- Outer half of the right arm of a poseable toy robot: the side everyone sees, with shoulder block, bent elbow and closed fist.
- Datum: the shoulder axis and the joint plane with the arm's inner cover; x outward, y to the robot's back, z up.
- The cover closes the whole arm at x 0, except the fist. There it brings its own half, and the joint is at x 11.2, from 48.5 mm along the forearm. The forearm starts at (y, z) = (7, -41) and runs forward and down at 42.5 degrees.
- Two 2.2 x 6.5 screws come through the cover, whose wells end at x 5.2, at (0, 16) and (-4.5, -46.3). Their tips reach x 10.2.
- Two cemented pins, 3 mm across and 4.5 long, stand out of the cover's fist at (-46, -75) and (-33, -89).
- Room: 35 mm outward from the joint plane.
- The shoulder holds only 40 mN m by friction, and the raised arm must stay up.
- Drops of 0.9 m; indoor use; 100,000 a year.

Weight matters first: 40 mN m at 100 mm of reach supports about 40 g even if all of it sat in the fist. So the arm is a hollow ABS shell with 1.8 mm walls, injection moulded, open toward the cover.

The shoulder block stands 26.7 mm out, the forearm about 20 and the fist 25, all within the 35 mm of room. Side walls lean at least a degree, and the block's outer edges are rounded by 2 mm against drops.

The mould's parting steps outward at the wrist, because the cover brings the inner half of the fist. Two bosses, 4.4 mm at their ends, meet the cover's wells; their pilots run well past the screw tips. In the fist, two sockets, deeper than the pins are long, take the cement and the pins.

Grooves between the fingers and round the shoulder block, and raised bands and discs on the arm, all run out along the mould's pull, so the relief needs no slides.

CAD program (build123d, mm):

```python
"""Right arm shell, drawn as the left one and mirrored at the end.

The origin is on the shoulder axis, 53.8 mm inward of the joint plane with the cover. In the result outward is -x, and the joint plane is at x = -53.8; y runs to the back and z up.
"""

from functools import cache
from math import atan2, cos, degrees, hypot, pi, radians, sin, tan
from build123d import *

THIN = 1.8  # wall
DRAFT = 1.0
FINE_DRAFT = 0.6  # ribs, bosses and bores
PILOT = 2.1
SMALL_PILOT = 1.75
SMALL_BOSS = 4.4
ARM_X, ARM_SEAM, FIST_SEAM = 52, 53.8, 65
BLOCK_X, FOREARM_X, FIST_X = 80.5, 74, 79
BLOCK_R, BLOCK_LOW, BLOCK_CURVE, BLOCK_BAND, BAND_HIGH = 22.6, -22, 90, 10, 0.3
BLOCK_GROOVES = (30, 48, 66)
UPPER_ARM = [(-19, -14), (-19, -40.8), (6, -48.8), (17.2, -40.8), (18, -14)]
ARM_BANDS = (-24.6, -28.4)
ELBOW, ELBOW_R, FOREARM_TILT = (6.8, -40.8), 10.6, 42.5
FOREARM = [(0, -10), (17, -18), (46, -18), (46, 9.5), (33, 9.5), (0, 11)]
FOREARM_PANEL, WRIST_DISC, WRIST_BAND = (20, 38), (33, -12.6, 8), 39
CUFF = [(40.5, -20.5, 3.4), (54, -20.5), (54, 19.5), (44.6, 19.5), (39, 12)]
FIST = [(44, -20.2), (60, -20.2), (70, -16.6, 4), (70, 13.4, 6), (60, 19.2, 6), (45.2, 19.2)]
FIST_STEP, KNUCKLE, FINGERS, FIST_PANEL = 48.5, 58.5, (-8.8, -0.6, 7.6), (50.4, -1.6, 6.4, 16.6)
FIST_DIMPLE, CUFF_GROOVES = (56, -4, 1.8), [((53, -21), (53, -11.4)), ((53, 8.2), (53, 20))]
ARM_SCREWS = [(0, 16), (-4.5, -46.3)]
FIST_PINS, FIST_PIN = [(62, -11), (62, 9)], (3, 4.5)  # cemented; diameter and length


def outline(points):
    with BuildSketch() as sketch:
        with BuildLine():
            for a, b in zip(points, [*points[1:], points[0]]):
                if len(b) == 4:
                    ThreePointArc(a[:2], b[2:], b[:2])
                else:
                    Line(a[:2], b[:2])
        make_face()
        for u, v, radius in (p for p in points if len(p) == 3):
            fillet(sketch.vertices().sort_by_distance((u, v, 0))[0], radius)
    return sketch.sketch


def shapes(*items, pair=False):
    """Discs (u, v, d), rectangles (u, v, w, h[, r]) and outlines; pair adds their mirror images."""
    with BuildSketch() as sketch:
        for item in items:
            if isinstance(item, list):
                add(outline(item))
                continue
            with Locations(item[:2]):
                if len(item) == 3:
                    Circle(item[2] / 2)
                elif len(item) == 4:
                    Rectangle(*item[2:])
                else:
                    RectangleRounded(*item[2:])
        if pair:
            mirror(about=Plane.YZ)
    return sketch.sketch


def slots(*ends, width):
    with BuildSketch() as sketch:
        for (u0, v0), (u1, v1) in ends:
            with Locations(((u0 + u1) / 2, (v0 + v1) / 2)):
                SlotCenterToCenter(hypot(u1 - u0, v1 - v0), width, rotation=degrees(atan2(v1 - v0, u1 - u0)))
    return sketch.sketch


def inset(profile, by):
    if not by:
        return profile
    with BuildSketch() as sketch:
        add(profile)
        offset(amount=-by, kind=Kind.INTERSECTION)
    return sketch.sketch


def prism(profile, plane, start, end, taper=0, edge=0):
    """An extrusion that narrows toward its end, whose rim is rounded by edge."""
    if (taper or edge) and len(profile.faces()) > 1:
        return Compound([prism(face, plane, start, end, taper, edge) for face in profile.faces()])
    with BuildPart() as part:
        extrude(profile, abs(end - start), dir=(0, 0, 1))
        if taper:
            draft(part.faces().filter_by(Axis.Z, reverse=True), Plane.XY, taper)
        if edge:
            fillet(part.edges().group_by(Axis.Z)[-1], edge)
        if end < start:
            mirror(about=Plane.XY, mode=Mode.REPLACE)
    return part.part.moved(plane.offset(start).location)


def along_x(profile, x0, x1, taper=0, edge=0):
    return prism(profile, Plane.YZ, x0, x1, taper, edge)


def along_y(profile, y0, y1, taper=0, edge=0):
    return prism(profile, Plane.XZ, -y0, -y1, taper, edge)


def turned(points, at=(0, 0, 0), way=(0, 0, 1)):
    """A revolve of an outline of (radius, height) about the line from at along way."""
    with BuildPart() as part:
        with BuildSketch(Plane.XZ):
            add(outline(points))
        revolve(axis=Axis.Z)
    return part.part.moved(Plane(at, z_dir=way).location)


def peg(tip, root, d, taper=0):
    """A pin, boss or bore, d across at its tip and wider toward its root."""
    way = Vector(root) - Vector(tip)
    return turned([(0, 0), (d / 2, 0), (d / 2 + way.length * tan(radians(taper)), way.length), (0, way.length)], tip, way)


def pilot(floor, mouth, d=PILOT):
    """A cored hole for a tapping screw, which narrows from its mouth."""
    return peg(floor, mouth, d + 0.1 - 2 * (Vector(mouth) - Vector(floor)).length * tan(radians(FINE_DRAFT)), FINE_DRAFT)


def bead(a, b, r):
    """A rod with round ends."""
    way, q = Vector(b) - Vector(a), r * sin(pi / 4)
    return turned([(0, -r), (r, 0, q, -q), (r, way.length), (0, way.length + r, q, way.length + q)], a, way)


def ring(at, way, radius, r):
    with BuildPart() as part:
        with Locations(Plane(at, z_dir=way)):
            Torus(radius, r)
    return part.part


FOREARM_PLACE = Pos(*ELBOW) * Rot(0, 0, 180 + FOREARM_TILT)


def at_forearm(x, along, across):
    place = (FOREARM_PLACE * Pos(along, across)).position
    return Vector(x, place.X, place.Y)


def arm_sections():
    """Outline, outer face and edge radius of shoulder block, its band, upper arm, elbow, forearm and cuff."""
    block = outline([(-BLOCK_R, BLOCK_LOW, 2.6), (BLOCK_R, BLOCK_LOW, 2.6), (BLOCK_R, 0), (-BLOCK_R, 0, 0, BLOCK_R)])
    strap = shapes((0, BAND_HIGH + 0.5, BLOCK_BAND, 2 * BLOCK_R - 1))
    return [(block, BLOCK_X, 2), (strap, BLOCK_X + BAND_HIGH, 1.5), (outline(UPPER_ARM), FOREARM_X, 0), (shapes((*ELBOW, 2 * ELBOW_R)), FOREARM_X + 0.9, 0.6), (FOREARM_PLACE * outline(FOREARM), FOREARM_X, 0), (FOREARM_PLACE * outline(CUFF), FIST_X - 1.2, 2.6)]


def block_form(shape, face, edge, wall):
    """The shoulder block or its band, whose outer face curves in below the axis."""
    curve = lambda z: (face - wall - BLOCK_CURVE + (BLOCK_CURVE**2 - z * z) ** 0.5, z)
    with BuildPart() as block:
        add(along_x(inset(shape, wall), ARM_SEAM - bool(wall), face + 1, DRAFT))
        add(along_y(outline([(ARM_X, 30), (face - wall, 30), curve(0), (*curve(-30), *curve(-15)), (ARM_X, -30)]), -30, 30), mode=Mode.INTERSECT)
        if not wall:
            fillet([e for e in block.edges() if e.bounding_box().min.X > FOREARM_X and abs(e.center().Z) > 0.1], edge)
    return block.part


def fist_form(way, wall=0):
    """The outer (1) or inner (-1) half of the fist."""
    return along_x(FOREARM_PLACE * inset(outline(FIST), wall), FIST_SEAM - way * 0.5 * bool(wall), (ARM_X, FIST_X)[way > 0] - way * wall, 1.5, 3.2 - wall)


def fist_step(gap=0.0):
    """Where the cover takes over the inner half of the fist; its face leans for the mould."""
    with BuildPart() as part:
        with BuildSketch(Plane(at_forearm(0, 0, 0), x_dir=at_forearm(0, 1, 0) - at_forearm(0, 0, 0), z_dir=at_forearm(0, 0, 0) - at_forearm(0, 0, 1))):
            add(outline([(FIST_STEP + gap, FIST_SEAM), (FIST_STEP + gap - 1.2, FIST_SEAM - 24), (110, FIST_SEAM - 24), (110, FIST_SEAM)]))
        extrude(amount=70, both=True)
    return part.part


@cache
def arm_form(wall=0):
    with BuildPart() as form:
        add([block_form(*section, wall) for section in arm_sections()[:2]])
        add([along_x(inset(shape, wall), ARM_SEAM - bool(wall), x - wall, DRAFT, max(edge - wall, 0)) for shape, x, edge in arm_sections()[2:]])
        add(fist_form(1, wall))
    return form.part


def finger_grooves(way):
    face, tip, r = (ARM_X, FIST_X)[way > 0], FIST[2][0], 1.4
    out = r - 0.7
    grooves = [peg(at_forearm(FIST_SEAM - way, tip + out + 0.03, b), at_forearm(face + way * 0.5, tip + out - 0.42, b), 2 * r) for b in FINGERS]
    return grooves + [bead(at_forearm(face + way * (out + 0.2), KNUCKLE + 1.5, b), at_forearm(face + way * (out + 0.2), tip, b), r) for b in FINGERS]


def arm_relief():
    x = FOREARM_X
    a, b, d = WRIST_DISC
    (start, end), front = FOREARM_PANEL, FOREARM[1][1]
    parts = [ring((x + 0.8, *ELBOW), (1, 0, 0), 4.6, 0.7), ring(at_forearm(x, a, b), (1, 0, 0), d / 2 - 0.6, 0.7), along_x(FOREARM_PLACE * shapes((a, b, 2.6)), x - 0.5, x + 0.7)]
    parts += [along_x(slots(*[(ELBOW, (ELBOW[0] + 2.9 * cos(t), ELBOW[1] + 2.9 * sin(t))) for t in (pi / 2, pi * 7 / 6, pi * 11 / 6)], width=1), x, x + 1.4)]
    parts += [along_x(shapes((-10.4, -34.6, 11, 3.6)) + FOREARM_PLACE * shapes(*[(k, -7 + dz, 4, 1) for k, dz in ((12, 0), (18, -1.2), (24, 0), (30, 1.6))]), x - 0.5, x + 0.4)]
    parts += [along_x(shapes((-0.5, z, 39, 2.2, 1)), ARM_SEAM, x + 1.2, DRAFT, 0.5) for z in ARM_BANDS]
    parts += [along_x(FOREARM_PLACE * shapes((WRIST_BAND - 0.2, -4.3, 1.8, 29.6, 0.8)), ARM_SEAM, x + 1.2, FINE_DRAFT)]
    parts += [along_x(FOREARM_PLACE * shapes(((start + end) / 2, front + 0.2, end - start, 2.2)), ARM_SEAM, x - 4, DRAFT)]
    parts += [along_x(FOREARM_PLACE * shapes((KNUCKLE + 3.5, 0, 7, 30, 1), FIST_PANEL), FIST_X - 0.5, FIST_X + 0.4)]
    return parts


def block_grooves():
    r, lean, grooves = 2.2, tan(radians(DRAFT + 0.4)), []
    for angle in (*BLOCK_GROOVES, *(-a for a in BLOCK_GROOVES)):
        way = Vector(0, sin(radians(angle)), cos(radians(angle)))
        grooves.append(bead(way * (BLOCK_R + r - 0.6) + Vector(ARM_SEAM + 6, 0, 0), way * (BLOCK_R + r - 0.6 - 24 * lean) + Vector(ARM_SEAM + 30, 0, 0), r))
        grooves.append(bead(way * 12 + Vector(BLOCK_X + r - 0.6, 0, 0), way * (BLOCK_R + 3) + Vector(BLOCK_X + r - 0.6, 0, 0), r - 0.05))
    return grooves


ARM_JOINT_X = ARM_X + 7  # where the screw wells meet the bosses


@cache
def make_arm_shell_left():
    with BuildPart() as arm:
        add(arm_form())
        add(arm_relief())
        cuff = [bead(at_forearm(FIST_X + 0.6, *a), at_forearm(FIST_X + 0.6, *b), 1.2) for a, b in CUFF_GROOVES]
        add(block_grooves() + finger_grooves(1) + cuff + [along_x(FOREARM_PLACE * shapes(FIST_DIMPLE), FIST_X - 0.6, FIST_X + 1)], mode=Mode.SUBTRACT)
        add([arm_form(THIN), fist_step()], mode=Mode.SUBTRACT)
        floors = (BLOCK_X - THIN, FOREARM_X - THIN)
        add([peg((ARM_JOINT_X, y, z), (x + 0.3, y, z), SMALL_BOSS, FINE_DRAFT) for (y, z), x in zip(ARM_SCREWS, floors)])
        add([peg(at_forearm(FIST_SEAM, *at), at_forearm(FIST_X - 1.5, *at), FIST_PIN[0] + 2.2, FINE_DRAFT) for at in FIST_PINS])
        pilots = [pilot((x - 1, y, z), (ARM_JOINT_X - 1, y, z), SMALL_PILOT) for (y, z), x in zip(ARM_SCREWS, floors)]
        add(pilots + [pilot(at_forearm(FIST_X - 2.6, *at), at_forearm(FIST_SEAM - 1, *at), FIST_PIN[0] + 0.1) for at in FIST_PINS], mode=Mode.SUBTRACT)
    return arm.part


shape = make_arm_shell_left()

with BuildPart() as part:
    add(shape)
    mirror(about=Plane.YZ, mode=Mode.REPLACE)

result = part.part
```
